Two levers, one on each side, guide the heel of a truck's platform while a cylinder lifts it. When the pallet lies off centre one lever is loaded more than the other, yet they must swing as one. Design the member that ties them.

The levers are 40 mm thick, and their inner faces are 510 mm apart. Each has a rounded tail of 36 mm radius with a 40 mm hole through its middle; the member's axis runs through both holes, 80 mm from the levers' pivots. The levers' working ends are 252 mm from their pivots.

Design for 1.9 kN m between the levers, about twice what a 2,000 kg pallet lying 100 mm to one side gives. Under that, their working ends should stay within 5 mm of each other. The joint must be permanent. Sixty trucks a year, one for each.

Torsion between two faces asks for a round section, and a hollow one uses the steel best. With 60 mm outside and 40 inside, a tube keeps 80% of a solid bar's strength at 56% of its weight.

The shear stress is 1,900,000 / 34,000 = 56 MPa, low for S355. The twist over 510 mm is 1.9 x 10⁶ x 510 / (80,000 x 1.02 x 10⁶) = 0.012 rad, or 3 mm at the levers' working ends, inside the 5 mm allowed.

The tube lies 80 mm from the levers' pivots, so the twist also shifts its ends against each other, by 80 x 0.012 = 0.96 mm, and bends it. If the levers cannot tilt at all, the bending moment is at most 6 x 210,000 x 510,000 x 0.96 / 510² = 2.37 x 10⁶ N mm, and the stress 2.37 x 10⁶ / 17,000 = 139 MPa. Together with the shear that makes √(139² + 3 x 56²), about 170 MPa, still under half of the 355 MPa at which S355 yields.

The outside diameter also leaves a 6 mm ledge on the levers' 72 mm tails, which is room for a weld all round. The bore matches the levers' holes, so the tube stays vented.

It is sawn square from thick-walled stock, with no other machining, and welded between the levers.

CAD program (OpenSCAD, mm):

```openscad
// Torsion tube.

$fn = 96;

FORK_X = 275;
EYE_W = 40;
TORSION_D = 60;
TORSION_WALL = 10;

eps = 0.01;

// A plain tube along z, with one end on z = 0.
module ring(bore, outside, high) {
    difference() {
        cylinder(d = outside, h = high);
        translate([0, 0, -eps])
            cylinder(d = bore, h = high + 2 * eps);
    }
}

ring(TORSION_D - 2 * TORSION_WALL, TORSION_D, 2 * FORK_X - EYE_W);
```
